A gear carrier hangs and turns under a fixed housing. This piece joins the carrier to its two main bearings, with the drive passing through the middle.
- Datum: the top face of the carrier's lid. The lid has a 110 mm bore and eight M10 threads on a 144 mm circle.
- The main bearings, type 6020 (100 × 150 × 24), lie at 36 to 60 and 122 to 146 mm, with a loose spacer, 62 mm long, between their inner rings. A self-locking KM20 lock nut (M100 × 2, 18 mm high) follows, and clamps both rings; it needs no keyway.
- A 6010 bearing (outside 80 mm) on the inner shaft lies from −8 to +8 mm.
- An 80 mm coupling turns inside from 62 mm up, past the lock nut.
- On the lid, a breather stands from a radius of 100 mm outward.
- Loads: 4.5 kN thrust upward in work, 2 kN downward when lifted; 320 rpm.
- 150 a year.

The bearings allow 100 mm outside and the coupling needs more than 80 mm inside, so this is a thin sleeve with a flange. I bore it to 84 mm, which leaves 2 mm round the coupling. The thinnest wall, at the thread's relief groove, is 6.4 mm: 2 kN over 1,817 mm² is about 1 MPa. The nut's clamping force comes on top: even 50 kN would add only 28 MPa, and C45 of this size yields at about 275 MPa.

It is turned from C45 hollow bar, since most of a solid bar would end as chips. The two outer seats are ground in one holding, and the surface between them is relieved to 99.4 mm so that the lower bearing slides past easily.

Upward thrust goes from a 112 mm shoulder into the lower bearing. The flange is 168 mm across and 14 mm thick, and an 8 mm spigot centres it in the lid. Below, an 80.02 mm seat lets the inner shaft's bearing slide in, up to the step of the 72 mm bore.

CAD program (build123d, mm):

```python
"""Holder. z = 0 is the spigot's lower end, 8 mm below the top face of the lid; z points up."""

from build123d import *

CLEAR = {3: 3.4, 4: 4.5, 5: 5.5, 6: 6.6, 8: 9, 10: 11, 12: 13.5, 16: 17.5}
SLIP = 0.04
ON_SHAFT = 0.01
SLIDING = 0.02
B6010 = (50, 80, 16)
B6020 = (100, 150, 24)
DRUM_Z = 114
DRUM_H = 84
LID_H = 24
LID_Z = DRUM_Z + DRUM_H
LID_TOP = LID_Z + LID_H
COUPLING_Z = 284
COUPLING_D = 80
HOLDER_SPIGOT, HOLDER_DEPTH, HOLDER_RIM, HOLDER_RIM_T, HOLDER_SCREWS, HOLDER_SCREW_R, HOLDER_BORE = 110, 8, 170, 14, 8, 72, 72
HOLDER_Z, HOLDER_RELIEF = LID_TOP - HOLDER_DEPTH, 99.4
HOUSING_Z = 258
UPPER_BEARING_Z = 344
NUT_Z, NUT_H = UPPER_BEARING_Z + B6020[2], 18  # lock nut KM20, M100 x 2


def stepped(start, outside, inside=(), lead=0.5):
    """Half the section of a turned piece, from (diameter, up to z) steps, with a lead-in at each outer corner."""
    def wall(steps):
        return [p for (d, z), low in zip(steps, (start, *(z for _, z in steps))) for p in (Vector(d / 2, low), Vector(d / 2, z))]
    corners, points = wall(outside) + wall(inside or [(0, outside[-1][1])])[::-1], []
    for a, b, c in zip(corners[-1:] + corners, corners, corners[1:] + corners[:1]):
        size = min(lead, 0.4 * (b - a).length, 0.4 * (c - b).length)
        sharp = b.X == 0 or (b - a).cross(c - b).Z <= 0 or size < 0.2
        points += [b] if sharp else [b + (a - b).normalized() * size, b + (c - b).normalized() * size]
    return [(p.X, p.Y) for p in points]


top = NUT_Z + NUT_H + 3
outside = [(HOLDER_SPIGOT - SLIP, LID_TOP), (HOLDER_RIM - 2, LID_TOP + HOLDER_RIM_T), (112, HOUSING_Z), (B6020[0] + ON_SHAFT, NUT_Z), (B6020[0], top)]  # M100 x 2 at the top
with BuildPart() as holder:
    with BuildSketch(Plane.XZ):
        Polygon(*stepped(0, [(d, z - HOLDER_Z) for d, z in outside], [(B6010[1] + SLIDING, B6010[2]), (HOLDER_BORE, COUPLING_Z - 4 - HOLDER_Z), (COUPLING_D + 4, top - HOLDER_Z)], 1), align=None)
        with Locations((HOLDER_RELIEF / 2, HOUSING_Z + B6020[2] + 1 - HOLDER_Z)):
            Rectangle(3, UPPER_BEARING_Z - HOUSING_Z - B6020[2] - 2, align=(Align.MIN, Align.MIN), mode=Mode.SUBTRACT)  # relief between the seats
        with Locations((96.8 / 2, NUT_Z - 2 - HOLDER_Z)):
            Rectangle(3, 4.5, align=(Align.MIN, Align.MIN), mode=Mode.SUBTRACT)  # thread relief
    revolve(axis=Axis.Z)
    with PolarLocations(HOLDER_SCREW_R, HOLDER_SCREWS, 180 / HOLDER_SCREWS):
        Hole(CLEAR[10] / 2)

result = holder.part
```
